- Closes the round rear opening of a robot's shoulder barrel. It comes off for service and to free the brake by hand.
- Datum: the barrel's flat end face and its axis.
- The barrel is Ø115 outside, with a Ø107.4 opening.
- Three posts with M3 threads stand 38 mm off the axis, at 60°, 180° and 300°. Their tops lie 1.3 mm below the face. The M3 × 8 sealing screws have Ø5.5 heads.
- A foam gasket on the face must be squeezed to 1.3 mm, no more and no less.
- People and loads may knock against it from the side. It carries nothing else.
- IP54, indoors up to 40 °C.
- 500 a year.

What matters is the gasket's squeeze, so the screws must not decide it. Three Ø10 bosses reach down to the posts and stop on them, which leaves the rim exactly 1.3 mm above the face. Each boss has a 2 mm floor under the screw head, and the head sits in a Ø6.4 well.

A side knock would bend the slender posts, so a skirt 1.4 mm thick dips 3 mm into the opening with 0.3 mm of play. It also centres the cover.

I mould it in ABS. Skirt, bosses and screw wells all lie along the pull with 1° of draft, so a plain two-part tool, parted at the seat, makes them. The body is 8 mm high with a 2.4 mm top. The rim is Ø113.6, just inside the barrel's edge, and bevels up to a Ø92 flat, so no sharp corner meets a person. A fine groove, 1 mm wide and 0.4 mm deep, runs round the flat.

The model, in build123d:

```python
"""Back cover."""

import math
from functools import cache
from typing import NamedTuple
from build123d import *

CLEARANCE = {2: 2.4, 3: 3.4, 4: 4.5, 5: 5.5, 6: 6.6, 8: 9}


class Large:
    """Sizes of the robot's large joints. This cover uses only two: room_d, the barrel's opening, and post_r, the posts' distance from the axis."""

    name, barrel_r, special = "Large", 57.5, {}  # special: the pieces that one joint has of its own
    ratio, rated, peak, speed = 120, 140, 217, 180  # the gear sets both: 140 as the mean of its running torque; the motor holds 1.8 N m x 120 x 0.8 = 173 for good
    gear = "hollow strain wave gear unit size 25, 120:1, 140 N m mean, 217 N m repeated and 395 N m momentary, with seals and a crossed roller output bearing for 300 N m of tilt"
    motor = "frameless brushless motor kit 85 x 23, 48 V, 1.8 N m at 14 A, 6 N m peak, 3600 rpm"
    grams = {"circular spline": 470, "roller bearing outer ring": 230, "roller bearing inner ring": 350, "flexspline": 70, "wave generator": 145, "stator": 465, "rotor": 169}
    out_z, flange_d, flange_t, boss_d = -17, 84, 8, 26  # output flange
    inner_d, outer_d, race_z = 74, 90, 7  # crossed roller bearing
    case_d, lug_z, gear_z, pilot_d = 107, 19, 29, 72  # the gear's mounting flange and its rear recess
    cup_d, cam_z, cam_d, cam_flat = 63, 16, 24, 0.8  # flexspline and wave generator
    inner_seal, shaft_seal = (27, 4), (33, 4)  # outside and width: on the cable tube, and on the rotor shaft
    plate_z, rim_z, housing_d = 33, 39, 89.4  # where the bearing plate and the housing's flange end; the housing behind it
    ledge_d, room_d = 91, case_d + 0.4  # the shell's ledge, and its bore, through which the cartridge comes out
    stator_d, stator_bore, stack, coils = 85, 57, (36, 59), (32, 64.5)
    rotor_rim_t = 4.5  # magnets and the iron behind them; this rim reaches over the front bearing's boss
    bearing, journal_d, seat_d, bearing_w, rings, preload = "BEARING 6805", 25, 37, 7, (28.8, 29.3), 60
    front_z, rear_z, floor_z, back_z = 32, 60, 66, 75  # the rotor's bearings; inside and outside of the housing's back
    shaft_d, shaft_bore, tail_d = 28, 20, 23
    disc_d, disc_t, disc_free, disc_h, disc_force = 40, 0.6, 1.6, 1, 235  # the slip clutch's spring, free and as set: the joint slips at 280 N m, and at 245 after 0.2 mm of wear
    nut_d = 33  # the nut that sets it
    tube_d, tube_bore, tube_bearing = 19, 16, ("6706", 30, 37)
    claws, star_tip, pin_r = 4, 29, 28
    track_r, board_r, board_low = 22.5, 44, 34  # the rotor's encoder ring; the board is cut back under the cover's low side
    spacer_r, post_r, lead_r, lead_d = 38, 38, 35, 4.2
    socket_at, brake_socket_at, core_d, grommet = (26, 12), (-17, 21), 2.8, "Large grommet"  # 2.5 mm2 cores
    mount, link, hub, case_screw = (4, 30, 12, 99), (5, 16, 12, 72), (6, 16, 12, 48), (3, 16)  # thread, length, count, circle; each ring grips with 480 N m or more
    dowel, recess_d, wall_t, wall_bore = (4, 12), 104, 8, 60  # in the link that the output turns


class Cover(NamedTuple):
    """A bevelled cover on a sloping face. X runs up the slope; widths are as seen along the joint's axis."""

    slope: float  # the rim lies in one plane
    rim: tuple  # radius every 15 degrees from the high side; the last holds for the rest
    height: float
    flat: tuple  # centre and half axes of the flat top
    screw_r: float
    feet: tuple  # where the low boss and the two high ones stand on their posts
    opening: tuple  # centre and size of the bore that its skirt goes into


BACK_COVER = Cover(0, (56.8,), 8, (0, 46, 46), Large.post_r, (-1.3, -1.3), (0, Large.room_d))
COVER_WALL, COVER_BAND, GROOVE, DRAFT = 2.4, 1.2, (4.5, 1, 0.4), 1  # the groove: its distance from the flat's edge, width, depth
BOSS_D = 10
BOSS_FLOOR = 2
SINK_D = 6.4
POST_ANGLES = (180, 60, 300)
SKIRT_L, SKIRT_T, SKIRT_PLAY = 3, 1.4, 0.3  # it centres the cover and takes a knock
GASKET_SET = 1.3
UPRIGHT = (Align.CENTER, Align.CENTER, Align.MIN)


def polar(r, angle):
    return r * math.cos(math.radians(angle)), r * math.sin(math.radians(angle))


def sloping(height, slope, frame=Plane.XY):
    """The plane that crosses the frame's Z at this height and rises along its X."""
    return Plane(frame.location * Pos(0, 0, height) * Rot(0, -slope, 0))


def post_points(r):
    return [polar(r, angle) for angle in POST_ANGLES]


def oval_points(cover, share, inset=0.0):
    """An outline of the bevel, in the sloping face's own plane: share 0 is the rim, 1 the edge of the flat."""
    stretch = 1 / math.cos(math.radians(cover.slope))
    centre, long, wide = cover.flat
    points = []
    for step in range(-12, 12):
        c, s = polar(1, 15 * step)
        rim = Vector(c * stretch, s) * cover.rim[min(abs(step), len(cover.rim) - 1)]
        top = Vector((centre + long * c) * stretch + (cover.height - COVER_BAND) * math.tan(math.radians(cover.slope)), wide * s)
        point = rim + (top - rim) * share
        points.append(point - point.normalized() * inset)
    return points


def oval(cover, share, inset=0.0, lift=0.0):
    """That outline at its height on the cover, lifted along the joint's axis."""
    rise = (cover.height - COVER_BAND) * (1 - (1 - share) ** 1.25)
    with BuildSketch(sloping(lift, cover.slope).offset(rise)) as sketch:
        with BuildLine():
            Spline(oval_points(cover, share, inset), periodic=True)
        make_face()
    return sketch.sketch


def upright(cover, length):
    """A length square to the sloping face, measured along the joint's axis."""
    return length / math.cos(math.radians(cover.slope))


def skirt_line(cover, inset, lift):
    """The opening's edge, on the slope."""
    centre, r = cover.opening[0], cover.opening[1] / 2 - inset
    with BuildSketch(sloping(lift, cover.slope)) as sketch:
        with Locations((upright(cover, centre), 0)):
            Ellipse(upright(cover, r), r)
    return sketch.sketch


@cache
def cover_solids(cover):
    """The outer body, the room inside it, what skirt and bosses show below the seat, and what is sunk from outside."""
    seat, top = upright(cover, GASKET_SET), upright(cover, GASKET_SET + COVER_BAND)
    with BuildPart() as outer:
        loft([oval(cover, share, lift=top) for share in (0, 0.5, 1)])
        extrude(oval(cover, 0, lift=seat), amount=top - seat, dir=(0, 0, 1))
    feet = [(x, y, cover.feet[x > 0]) for x, y in post_points(cover.screw_r)]
    taper = 30 * math.tan(math.radians(DRAFT))
    with BuildPart() as ribs:
        for inset, spread, mode in ((SKIRT_PLAY, taper, Mode.ADD), (SKIRT_PLAY + SKIRT_T, -taper, Mode.SUBTRACT)):
            loft([skirt_line(cover, inset, -SKIRT_L), skirt_line(cover, inset - spread, 30 - SKIRT_L)], ruled=True, mode=mode)
        with Locations(*feet):
            Cone(BOSS_D / 2, BOSS_D / 2 + taper, 30, align=UPRIGHT)
    with BuildPart() as room:
        loft([oval(cover, share, 1, top - upright(cover, COVER_WALL)) for share in (0, 0.5, 1)])
        add(ribs.part, mode=Mode.SUBTRACT)
    with BuildPart() as bosses:
        add(ribs.part)
        split(bisect_by=sloping(seat, cover.slope), keep=Keep.BOTTOM)
    distance, width, depth = GROOVE
    with BuildPart() as sunk:
        floor = top - upright(cover, depth)
        extrude(oval(cover, 1, distance, floor) - oval(cover, 1, distance + width, floor), amount=2, dir=(0, 0, 1))
        with Locations(*feet):
            Cylinder(CLEARANCE[3] / 2, BOSS_FLOOR, align=UPRIGHT)
            with Locations((0, 0, BOSS_FLOOR)):
                Cone(SINK_D / 2, SINK_D / 2 + taper, 30, align=UPRIGHT)
    return outer.part, room.part, bosses.part, sunk.part


cover = BACK_COVER

outer, room, bosses, sunk = cover_solids(cover)
with BuildPart() as piece:
    add(outer)
    add(bosses)
    add(sunk, mode=Mode.SUBTRACT)
    add(room, mode=Mode.SUBTRACT)

result = piece.part
```
